- Links the rod of a small gas cylinder to a lever that turns a slowing rotor upright.
- Datum: the pin's centre. The rod lies on the centre line; its M6 end is 8 long and its shoulder stops 21.5 from the pin.
- Lever: bronze, 6 thick, 16 wide, on the same centre plane. It swings 8.5° to either side of square to the rod.
- Bought pin: 4.96 shank, 14.1 between head and clip.
- A bracket face lies 13 from the centre plane.
- The cylinder pushes with up to 160 N and its spring pulls it back, once per cycle, over a stroke of 25.
- Damp air, no lubrication.
- 300 a year.

The pin's 14.1 grip sets the width, so I start from 14 × 12 bright flat bar in stainless 304, which needs no coating in damp air. It is sawn to 28, then reamed, tapped and slotted.

The slot is 7 wide, giving the lever 0.5 mm at each side and leaving two cheeks of 3.5. At 160 N the pin bears on them with 160 / (2 × 3.5 × 5) = 4.6 MPa.

Behind the pin the slot runs 11 mm deep. The lever's half width is 8, and its 8.5° lean brings it to about 9, so 2 mm remain.

From the slot to the rod's shoulder 10.5 mm are left for the M6 thread, enough for the 8 mm rod end. The slot comes last, while the bar is still stiff for the other cuts, so the M6 hole is blind when it is tapped. Its 5 mm core is therefore drilled 16 deep: the tap's lead runs 5.5 mm past the thread, into metal that the slot then takes away.

The part in CadQuery (millimetres):

```python
"""Clevis."""

import cadquery as cq

LEVER_T = 6
CLEVIS_L, CLEVIS_NOSE, CLEVIS_THROAT, CLEVIS_B, CLEVIS_T, CLEVIS_PIN = 21.5, 6.5, 11, 12, 14, 5

throat = (
    cq.Workplane("XY", origin=(-CLEVIS_NOSE, 0, 0))
    .box(CLEVIS_NOSE + CLEVIS_THROAT, CLEVIS_B, LEVER_T + 1, centered=(False, True, True))
)

clevis = (
    cq.Workplane("XY", origin=(-CLEVIS_NOSE, 0, 0))
    .box(CLEVIS_NOSE + CLEVIS_L, CLEVIS_B, CLEVIS_T, centered=(False, True, True))
    .cut(throat)
    .faces(">Z").workplane(origin=(0, 0, 0))
    .hole(CLEVIS_PIN)
    .faces(">X").workplane(origin=(0, 0, 0))
    .hole(6, CLEVIS_L - CLEVIS_THROAT)
)

result = clevis
```
